A network card's board has to be tied to a desktop's rear wall by one piece that also frames its socket and lamp. In mm: u from the board's rear face toward its components, y up from its slot edge, z inward from the outer face.

- Case: standard PCI Express full-height bracket, face u -1.27 to 17.15; flange seat at y 104.86, tip 120.02 below; case screw at u -1.27, z -5.08.
- Board: 1.57 thick, starts at z 1.9. M3 x 4 screws enter from the component side at z 7, y 9.9 and 52.3. Nothing beyond 2.67 behind it.
- Jack nose, flush outside: y 16.15 to 31.85, u 2.17 to 13.67. Its side springs, 16.6 across when free, must be squeezed for earthing.
- Lamp: 3 diameter, at u 6.57, y 45.
- Openings within u 1.92 to 13.98.
- Cable pull outward: 33 N at the lower screw and 17 N at the upper if the slot takes none; the slot shares it.
- Indoor use; 500,000 a year.

At half a million a year a progressive die pays, and one strip of DC01 steel can give every feature. It is 0.86 mm thick, as the standard bracket is, and nickel plated after forming.

Two tabs bend in behind the board. Bare sheet would hold only 1.7 pitches of M3 thread, so each tab has an extruded collar 0.7 mm high, which makes 3.1. The collar points away from the board and ends 1.56 mm behind it, inside the 2.67 mm limit.

The window is 16.2 x 12.06 mm. It clears the jack's nose by 0.25 mm at each side and presses each spring in by 0.2 mm. The lamp gets a 4 mm hole.

The window leaves only about 3.2 mm of blade on either side, so a 3 mm lip runs up the component-side edge to stiffen it. Reliefs 1.3 mm wide free the tabs and the lip's lower end for bending. The blade's strength under the cable pull must be tested with the card in its slot.

The model, in FreeCAD:

```python
"""Bracket. x is the brief's u reversed (x = -u), so the components' side is at negative x; y and z are the brief's."""

from math import radians, tan
import FreeCAD as App
import Part
from FreeCAD import Vector

SCREW_X = 5.1
SCREW_YS = (9.9, 52.3)
BOARD_T = 1.57
KEY_X = 57.15
SHEET, BEND_R = 0.86, 0.7  # the sheet is the PCI Express CEM bracket's
CORNER_R, SMALL_R = 1.2, 0.5
LIP_H, LIP_FROM, LIP_TO = 3, 5.5, 98.5
TAB_W, TAB_END = 7.4, 3.8
RELIEF_W, RELIEF_PAST = 1.3, 0.5
THREAD, COLLAR_H = 3, 0.7  # extruded from a 1.2 hole to a 2.75 bore and form-tapped M3, three pitches
WINDOW_PLAY, WINDOW_R = 0.25, 0.3  # beside the jack's nose
LAMP_HOLE = 4
FACE_X = KEY_X - 59.05
TOP_Y, BRACKET_L, SHOULDER_L, NECK_L = 104.86, 120.02, 112.75, 3.08
FRONT, BLADE_W = -17.15, 18.42
FLANGE_INSET, FLANGE_W, FLANGE_REACH = 2.54, 19.05, 11.43
SLOT_W, SLOT_AT = 4.42, 5.08  # for the case screw
NOTCH_X, NOTCH_W, NOTCH_DEPTH, NOTCH_FLARE = FRONT + 12.45, 3.05, 4.19, 30
WINDOW_SILL, WINDOW_H = 0.35, 12.06  # the zone for connectors, from the board's component side
TIP_W, TIP_L, TIP_ANGLE, TIP_R = 10.19, 5.07, 5, 1.91
BACK = FRONT + BLADE_W
BLADE_X = FRONT + BLADE_W / 2
FLANGE_X = FRONT + FLANGE_INSET + FLANGE_W / 2
LIP_ROOT, TAB_ROOT = FRONT + SHEET + BEND_R, -BEND_R
FLANGE_ROOT, TIP_ROOT = TOP_Y - BEND_R, TOP_Y - BRACKET_L + TIP_L
TAB_HOLE_Z = SCREW_X - FACE_X
LIP_LEG = LIP_H - SHEET - BEND_R
TAB_LEG = TAB_HOLE_Z + TAB_END - SHEET - BEND_R
JACK_Y = 24
JACK_W = 15.3
SHIELD_T = 0.2
LAMP_Y = 45
LED_Z = 5
WINDOW_W = JACK_W + 2 * (SHIELD_T + WINDOW_PLAY)
WINDOW_AT = (-BOARD_T - WINDOW_SILL - WINDOW_H / 2, JACK_Y)
LAMP_AT = (-BOARD_T - LED_Z, LAMP_Y)


def flat_plate(points):
    """A polygon of sheet lying on z = 0."""
    corners = [Vector(x, y, 0) for x, y in points]
    return Part.Face(Part.makePolygon(corners + corners[:1])).extrude(Vector(0, 0, SHEET))


def flat_slot(length, width):
    """A round-ended slot through the sheet, along x and centred on the origin."""
    r = width / 2
    half = length / 2 - r
    outline = [
        Part.LineSegment(Vector(-half, -r, 0), Vector(half, -r, 0)),
        Part.Arc(Vector(half, -r, 0), Vector(half + r, 0, 0), Vector(half, r, 0)),
        Part.LineSegment(Vector(half, r, 0), Vector(-half, r, 0)),
        Part.Arc(Vector(-half, r, 0), Vector(-half - r, 0, 0), Vector(-half, -r, 0)),
    ]
    return Part.Face(Part.Wire([piece.toShape() for piece in outline])).extrude(Vector(0, 0, SHEET))


def upright_edges(shape):
    """The edges that run through the thickness of a flat piece."""
    return [edge for edge in shape.Edges if edge.BoundBox.ZLength > SHEET / 2]


def flat_blade():
    """The flat middle of the bracket, up to where the bends begin."""
    shoulder_y, neck_y, slope = TOP_Y - SHOULDER_L, TOP_Y - NECK_L, (BLADE_W - TIP_W) / 2
    near, far = FLANGE_X - FLANGE_W / 2, FLANGE_X + FLANGE_W / 2
    relief_y = LIP_FROM - RELIEF_W
    outline = [(FRONT + slope, TIP_ROOT), (BACK - slope, TIP_ROOT), (BACK - slope, shoulder_y), (BACK, shoulder_y + slope),
               (BACK, neck_y - far + BACK), (far, neck_y), (far, FLANGE_ROOT), (near, FLANGE_ROOT), (near, neck_y),
               (LIP_ROOT, neck_y - FLANGE_INSET), (LIP_ROOT, relief_y), (FRONT, relief_y), (FRONT, shoulder_y + slope),
               (FRONT + slope, shoulder_y)]
    tab_gaps = [Part.makeBox(TAB_LEG, TAB_W + 2 * RELIEF_W, SHEET, Vector(TAB_ROOT, y - TAB_W / 2 - RELIEF_W, 0))
                for y in SCREW_YS]

    def is_rounded(edge):
        at = edge.CenterOfMass
        between_bends = shoulder_y - 0.1 < at.y < neck_y + 0.1
        return between_bends and min(abs(at.x - LIP_ROOT), abs(at.x - TAB_ROOT)) > 0.1

    # every corner is rounded but those on a bend's root line
    blade = flat_plate(outline).cut(tab_gaps)
    blade = blade.makeFillet(SMALL_R, [edge for edge in upright_edges(blade) if is_rounded(edge)])
    relief_ats = [(LIP_ROOT + RELIEF_PAST - BLADE_W / 4, relief_y + RELIEF_W / 2)]
    relief_ats += [(TAB_ROOT - RELIEF_PAST + BLADE_W / 4, y + side * (TAB_W + RELIEF_W) / 2)
                   for y in SCREW_YS for side in (-1, 1)]
    reliefs = [flat_slot(BLADE_W / 2, RELIEF_W).translated(Vector(x, y, 0)) for x, y in relief_ats]
    return blade.cut(reliefs)


def flat_leg(length, width, corner):
    """The straight part beyond a bend: x outward from the bend's end, y along the bend."""
    leg = Part.makeBox(length, width, SHEET, Vector(0, -width / 2, 0))
    return leg.makeFillet(corner, [edge for edge in upright_edges(leg) if edge.CenterOfMass.x > length - 0.1])


def flat_flange():
    """With the case screw's slot and the flared notch."""
    length = FLANGE_REACH - BEND_R
    mouth = NOTCH_W + 2 * NOTCH_DEPTH * tan(radians(NOTCH_FLARE))
    notch_y = FLANGE_X - NOTCH_X
    slot = flat_slot(2 * SLOT_W, SLOT_W).rotated(Vector(0, 0, 0), Vector(0, 0, 1), 90)
    slot = slot.translated(Vector(SLOT_AT - BEND_R, FLANGE_X - BACK - SLOT_W / 2, 0))
    notch = flat_plate([
        (length, notch_y - mouth / 2),
        (length, notch_y + mouth / 2),
        (length - NOTCH_DEPTH, notch_y + NOTCH_W / 2),
        (length - NOTCH_DEPTH, notch_y - NOTCH_W / 2),
    ])

    def is_notch_corner(edge):
        at = edge.CenterOfMass
        return at.x > length - NOTCH_DEPTH - 0.1 and abs(at.y - notch_y) < mouth / 2 + 0.1

    flange = flat_leg(length, FLANGE_W, CORNER_R).cut(slot).cut(notch)
    return flange.makeFillet(SMALL_R, [edge for edge in upright_edges(flange) if is_notch_corner(edge)])


def bracket_bends():
    """Each bend's root on the blade, its heading, its angle (positive toward the board), its width and the leg beyond it."""
    lip_w = LIP_TO - LIP_FROM
    tip_leg = TIP_L - radians(TIP_ANGLE) * (BEND_R + SHEET)
    return [((LIP_ROOT, (LIP_FROM + LIP_TO) / 2), 180, 90, lip_w, flat_leg(LIP_LEG, lip_w, CORNER_R)),
            *[((TAB_ROOT, y), 0, 90, TAB_W, flat_leg(TAB_LEG, TAB_W, CORNER_R)) for y in SCREW_YS],
            ((FLANGE_X, FLANGE_ROOT), 90, -90, FLANGE_W, flat_flange()),
            ((BLADE_X, TIP_ROOT), -90, -TIP_ANGLE, TIP_W, flat_leg(tip_leg, TIP_W, TIP_R))]


def bent_leg(angle, width, leg):
    axis_z, axis_y = (SHEET + BEND_R, -1) if angle > 0 else (-BEND_R, 1)
    center, axis = Vector(0, 0, axis_z), Vector(0, axis_y, 0)
    section = Part.Face(Part.makePolygon([
        Vector(0, -width / 2, 0),
        Vector(0, width / 2, 0),
        Vector(0, width / 2, SHEET),
        Vector(0, -width / 2, SHEET),
        Vector(0, -width / 2, 0),
    ]))
    bend = section.revolve(center, axis, abs(angle))
    return bend.fuse(leg.rotated(center, axis, abs(angle)))


window = Part.makeBox(WINDOW_H, WINDOW_W, SHEET,
                      Vector(WINDOW_AT[0] - WINDOW_H / 2, WINDOW_AT[1] - WINDOW_W / 2, 0))
window = window.makeFillet(WINDOW_R, upright_edges(window))
lamp_hole = Part.makeCylinder(LAMP_HOLE / 2, SHEET, Vector(*LAMP_AT, 0))
bracket = flat_blade().cut(window).cut(lamp_hole)

for root, heading, angle, width, leg in bracket_bends():
    bent = bent_leg(angle, width, leg)
    bracket = bracket.fuse(bent.rotated(Vector(0, 0, 0), Vector(0, 0, 1), heading).translated(Vector(*root, 0)))

screws = [Vector(0, y, TAB_HOLE_Z) for y in SCREW_YS]
collars = [Part.makeCylinder((THREAD + SHEET) / 2, SHEET + COLLAR_H, at, Vector(1, 0, 0)) for at in screws]
threads = [Part.makeCylinder(THREAD / 2, SHEET + COLLAR_H, at, Vector(1, 0, 0)) for at in screws]

result = bracket.fuse(collars).cut(threads).removeSplitter()
Part.show(result)
```
